In a camera gimbal this part hangs from the yaw motor and carries the roll motor. Datum: where the axes cross; z up, y aft.

The yaw rotor's face looks down at z 61. The roll motor's back is at y 64. Both are 33 mm across and hollow, with three M2 threads on a 19 mm circle, one of them foremost on the yaw face and lowest on the roll face. A 1.6 mm lead runs from one to the other. A 10 mm bush centres the roll motor.

Ahead of y 48 the camera sweeps 45 mm round the roll axis. A 3 mm yaw stop pin stands upright at x -5.6, y 19. Two 3 mm roll pins, 25 mm from the roll axis and resting 21.8 degrees below horizontal, reach 3 mm behind y 64; this part must stop them after 87 degrees.

It carries 0.4 kg outdoors. 100 a year.

The load is only 4 N, so stiffness and true motor seats decide. An angle milled from solid 6061-T6 has no joint to slip.

The upper limb is 10 mm thick and ends at z 51, 6 mm clear of the sweeping camera. The rear limb is 8 mm thick. Each ends in a 33 mm disc that matches its motor, blended into the bar.

The roll pins set the bar's width. After 87 degrees a pin stands 65.2 degrees above horizontal, 10.5 mm to the side. Less its 1.5 mm radius that is 9 mm, so the bar is 18 mm wide and its flanks are the stops. The yaw pin is pressed into the upper limb.

A groove 4.5 mm wide and 4 mm deep leads the wire over the top and down the back, to the 10 mm bore for the bush. The M2 heads are sunk 3 mm, clear of camera and surroundings.

The part in OpenSCAD (millimetres):

```openscad
// Yaw arm.

$fn = 96;
eps = 0.01;

WALL_T = 2;
CHIN_Z = 418;
NOSE_PLATE = [122, 68, 3];
GIMBAL_Z = 268;
SPACER_L = 18;
DAMPER_L = 23;
DAMPER_FRAME_Z = CHIN_Z - NOSE_PLATE[2] - SPACER_L - WALL_T - GIMBAL_Z;
LID_T = 2;
LID_Z = DAMPER_FRAME_Z - DAMPER_L - LID_T;
BOX = [61, 44, 25];
BOX_Z = LID_Z - BOX[2];
BIG_MOTOR = [33, 16, 19];
YAW_HUB_T = 10;
YAW_ARM_W = 18;
YAW_ARM_T = 8;
YAW_HUB_Z = BOX_Z - BIG_MOTOR[1];
YOKE_BACK = 48;
YAW_ARM_Y = YOKE_BACK + BIG_MOTOR[1];
WIRE_GROOVE = [4.5, 4];
WIRE_BUSH = [10, 8, 3.5];
STOP_D = 3;
YAW_STOP = [-5.6, 19];
CLEAR_M2 = 2.4;
SCREW_HEAD_D = 4.2;
BEND_R = 8;
SEAT_R = 5.5;

function polar(r, angle) = [r * cos(angle), r * sin(angle)];

function circle_of(count, d, first = 0) =
    [for (k = [0 : count - 1]) polar(d / 2, first + k * 360 / count)];

function arc(centre, r, from, to, steps = 24) =
    [for (k = [0 : steps]) centre + polar(r, from + (to - from) * k / steps)];

YAW_SCREWS = circle_of(3, BIG_MOTOR[2], 270);

d = BIG_MOTOR[0];
back = YAW_ARM_Y + YAW_ARM_T;
under = YAW_HUB_Z - YAW_HUB_T;
groove_w = WIRE_GROOVE[0];
groove_depth = WIRE_GROOVE[1];

// Flat-bottomed holes that start at the points and run up along z.
module bore(points, d, depth) {
    for (p = points)
        translate([p[0], p[1], -eps])
            cylinder(d = d, h = depth + eps);
}

module side() {
    polygon(concat(
        [[0, under]],
        arc([YAW_ARM_Y - BEND_R, under - BEND_R], BEND_R, 90, 0),
        [[YAW_ARM_Y, 0], [back, 0]],
        arc([back - BEND_R, YAW_HUB_Z - BEND_R], BEND_R, 0, 90),
        [[0, YAW_HUB_Z]]
    ));
}

// each motor's seat, blended into the bar
module seat(thick) {
    linear_extrude(thick)
        offset(r = -SEAT_R) offset(delta = SEAT_R)
            union() {
                circle(d = d);
                translate([-YAW_ARM_W / 2, 0]) square([YAW_ARM_W, d]);
            }
}

module at_yaw() {
    translate([0, 0, under]) children();
}

module at_roll() {
    translate([0, back, 0]) rotate([90, 0, 0]) children();
}

difference() {
    union() {
        rotate([90, 0, 90])
            linear_extrude(YAW_ARM_W, center = true) side();
        at_yaw() seat(YAW_HUB_T);
        at_roll() seat(YAW_ARM_T);
    }

    // way for the leads and the motors' screws
    translate([-groove_w / 2, 0, YAW_HUB_Z - groove_depth])
        cube([groove_w, back + eps, groove_depth + eps]);
    translate([-groove_w / 2, back - groove_depth, 0])
        cube([groove_w, groove_depth + eps, YAW_HUB_Z + eps]);
    translate([0, 0, YAW_HUB_Z - 6])
        cylinder(d = 11, h = 6 + eps);
    at_yaw() {
        bore(YAW_SCREWS, CLEAR_M2, YAW_HUB_T + eps);
        bore(YAW_SCREWS, SCREW_HEAD_D, YAW_HUB_T - 7);
        bore([YAW_STOP], STOP_D - 0.02, YAW_HUB_T + eps);
    }
    at_roll() {
        bore([[0, 0]], WIRE_BUSH[0], YAW_ARM_T + eps);
        bore(YAW_SCREWS, CLEAR_M2, YAW_ARM_T + eps);
        bore(YAW_SCREWS, SCREW_HEAD_D, YAW_ARM_T - 5);
    }
}
```
